- Seals a printed plastic cover to the cast shoulder of a robot, round a toothed belt drive. Water-based coolant splashes outside; the target is IP65.
- Datum: the joint's axis, x forward, z up, in the plane of the seam.
- Seam: an arc of 95 mm radius about (0, 0) and one of 68 mm about (-110.2, -118.2), joined by tangents.
- The casting's rim is 7 mm wide, the cover's 4 mm, both measured inward from that outline.
- Four round bosses of 8 mm on the cover stand on the casting and fix the gap at 2 mm. They are at (-116.9, -18.4), (-170.7, -120.3), (-10.2, -117.9) and (84.5, -22.6). An M4 screw goes through each. Round it the casting's rim widens to a pad of 13 mm, and the cover's to one of 14 mm.
- The cover comes off for belt service.
- 30 needed a year.

The longest stretch between two screws is about 330 mm, along the upper arc. A plastic cover cannot press solid rubber over such a length, so the seal has to be soft: closed-cell foam of nitrile rubber and PVC. Most water-based coolants are emulsions of mineral oil, which this foam stands; EPDM would swell in them.

At 3 mm thick it is squeezed by a third in the 2 mm gap. The bosses set that gap, so a fitter cannot crush it by overtightening.

The band is 6.5 mm wide, just inside the casting's 7 mm rim, and covers the whole 4 mm rim of the cover. Round each boss it widens to a 14 mm eye with an 8.2 mm hole. The boss passes through freely and holds the gasket in place while the cover goes on. A knife plotter follows this outline without a die, which 30 pieces a year would not repay. A laser must not be used, as it frees hydrogen chloride from the PVC.

The model, in CadQuery:

```python
"""J2 belt gasket, drawn flat: the joint's axis is at x = 150, y = 500, y points up, and the thickness runs along z."""

import math
import cadquery as cq

J2_OUT, J2_HEIGHT = 150, 500
WALL = 7
FOAM = 3
ARM_SPAN = 161.6
J2_AT = (J2_OUT, J2_HEIGHT)
J2_BELT_ANGLE = 227
J2_MOTOR_AT = (J2_OUT + ARM_SPAN * math.cos(math.radians(J2_BELT_ANGLE)), J2_HEIGHT + ARM_SPAN * math.sin(math.radians(J2_BELT_ANGLE)))
J2_BELT_CHEEK = [(*J2_AT, 95), (*J2_MOTOR_AT, 68)]


def sin(angle):
    return math.sin(math.radians(angle))


def cos(angle):
    return math.cos(math.radians(angle))


def flank_angles(circles):
    """The direction in which the straight flank after each circle looks."""
    angles = []
    for (x0, y0, r0), (x1, y1, r1) in zip(circles, circles[1:] + circles[:1]):
        angles.append(math.degrees(math.atan2(y1 - y0, x1 - x0) - math.acos((r0 - r1) / math.hypot(x1 - x0, y1 - y0))))
    return angles


def on_arc(circles, k, angle, inset):
    x, y, r = circles[k % len(circles)]
    return (x + (r - inset) * cos(angle), y + (r - inset) * sin(angle))


def on_flank(circles, k, share, inset):
    a, b = (on_arc(circles, i, flank_angles(circles)[k], inset) for i in (k, k + 1))
    return (a[0] + share * (b[0] - a[0]), a[1] + share * (b[1] - a[1]))


def outline(circles, inset=0):
    """Arcs and straight flanks round the circles, as a belt would run."""
    angles = flank_angles(circles)
    path = cq.Workplane("XY").moveTo(*on_arc(circles, 0, angles[-1], inset))
    for k in range(len(circles)):
        sweep = (angles[k] - angles[k - 1]) % 360
        middle, end = (on_arc(circles, k, angles[k - 1] + sweep * f, inset) for f in (0.5, 1))
        path = path.threePointArc(middle, end).lineTo(*on_arc(circles, k + 1, angles[k], inset))
    return path.close()


BOSS_IN = 7.5
J2_BELT_SCREWS = [on_flank(J2_BELT_CHEEK, 0, 0.5, BOSS_IN), on_arc(J2_BELT_CHEEK, 1, 182, BOSS_IN), on_flank(J2_BELT_CHEEK, 1, 0.5, BOSS_IN), on_arc(J2_BELT_CHEEK, 0, -15, BOSS_IN)]
shape = J2_BELT_CHEEK
screws = J2_BELT_SCREWS
m = 4
band = WALL - 0.5

bosses = cq.Workplane("XY").pushPoints(screws).circle(1.75 * m).extrude(FOAM)
holes = cq.Workplane("XY").pushPoints(screws).circle(m + 0.1).extrude(FOAM)

sheet = (
    outline(shape).extrude(FOAM)
    .cut(outline(shape, band).extrude(FOAM))
    .union(bosses)
    .cut(holes)
)

result = sheet
```
